Two of these set the distance between the side plates of a small pasta cutter, in which rollers turn with only tenths of a millimetre of end play. The plates' inner faces must stand 145 mm apart; each plate is 1.5 mm thick, has a 4.2 mm hole for the piece and is clamped from outside by a self-locking M4 nut 5 mm high that may pull with 1 kN. Other parts come within 3.7 mm of its axis between the plates, the air carries flour and damp, and 80,000 are needed a year.

The distance should come from the part and not from how hard the nuts are tightened, so I put a shoulder at each end, 145 mm apart, for the plates to be clamped against. The body is 6 mm across, inside the free 7.4 mm. Its shoulder bears on the plate round the 4.2 mm hole over 14.4 mm², so 1 kN gives 69 MPa.

Each end is M4 and 8 mm long: 1.5 mm of plate, 5 mm of nut and 1.5 mm to spare, so the locking ring is fully engaged. The thread stops 0.7 mm short of the shoulder, in a plain neck of 3.55 mm. The thread is the weakest section, with a stress area of 8.78 mm²: 1000 / 8.78 = 114 MPa.

I choose C10C heading wire. Both ends are extruded cold and the threads rolled, which wastes almost no steel compared with turning 6 mm bar down. Nickel plating keeps off rust.

CAD program (FreeCAD, mm):

```python
"""Tie rod."""

import FreeCAD as App
import Part
from FreeCAD import Vector

HALF = 72.5  # to the inner face of a side plate
ROD_D = 6
THREAD_D = 4
THREAD_PITCH = 0.7
ROD_END = 8
NECK_D = THREAD_D - 0.65 * THREAD_PITCH  # the blank that the thread is rolled on

shank = Part.makeCylinder(ROD_D / 2, HALF)
neck = Part.makeCylinder(NECK_D / 2, THREAD_PITCH, Vector(0, 0, HALF))
thread = Part.makeCylinder(
    THREAD_D / 2, ROD_END - THREAD_PITCH, Vector(0, 0, HALF + THREAD_PITCH)
)
half_rod = shank.fuse(neck).fuse(thread)
rod = half_rod.fuse(half_rod.mirror(Vector(0, 0, 0), Vector(0, 0, 1)))

result = rod
Part.show(result)
```
